- A flat fabric band, 200 mm wide and 1 mm thick, hangs in front of a steel column plate. This piece carries one end of it, and the same piece must serve at top and bottom.
- The band's back must lie 60 mm in front of the plate.
- Tapped M6 holes in the plate, in a level row: 100 mm apart at the top and 154 mm apart at the bottom. Both pairs are centred 12.5 mm to the same side of the band's middle.
- Another piece presses the band on from the front, with screws that run through into the plate.
- Load: the band's own light pull. Indoors.
- 80 a year.

The job is a spacer 60 mm deep with a straight edge as wide as the band. A folded bracket would do it too, but the screws have to squeeze the band right through to the plate, and a solid bar takes that without giving.

I saw it from 6061-T6 flat bar, 200 mm long, 60 mm deep and 20 mm high. Four 6.6 mm holes run through the depth. Measured from the bar's middle they lie at -64.5, -37.5, 62.5 and 89.5 mm. The outer two fit the lower pair in the plate and the inner two the upper pair, so one piece serves both ends and two holes simply stay empty. The outermost hole's centre lies 10.5 mm from the bar's end, and all lie on the middle of its height. After drilling the bars are tumbled, so no sharp edge cuts the fabric.

The part in CadQuery (millimetres):

```python
"""Band holder, lying on its back: z = 0 is the face on the plate and z points to the band, x = 0 is the band's middle, and y runs up the column."""

import cadquery as cq

GUIDE_Y = 92
BAND_X = (-290, -90)
BAND_Y = 31
BAND_T = 1
HOLDER_H = 20
HOLDER_HOLES = (154, 100)  # between the screws of the lower and the upper holder
SLOT_X = (-255, -100)
SLOT_MID = sum(SLOT_X) / 2


def spaced(count, pitch):
    return [(i - (count - 1) / 2) * pitch for i in range(count)]


CLEARANCE = {2: 2.4, 3: 3.4, 4: 4.5, 5: 5.5, 6: 6.6, 8: 9, 10: 11, 12: 13.5, 16: 17.5, 20: 22}

BAND_MID = sum(BAND_X) / 2 - SLOT_MID
depth = GUIDE_Y - BAND_Y - BAND_T
pitches = HOLDER_HOLES

result = (
    cq.Workplane("XY")
    .box(BAND_X[1] - BAND_X[0], HOLDER_H, depth, centered=(True, True, False))
    .faces(">Z")
    .workplane(origin=(0, 0, depth))
    .pushPoints([(x - BAND_MID, 0) for pitch in pitches for x in spaced(2, pitch)])
    .hole(CLEARANCE[6])
)
```
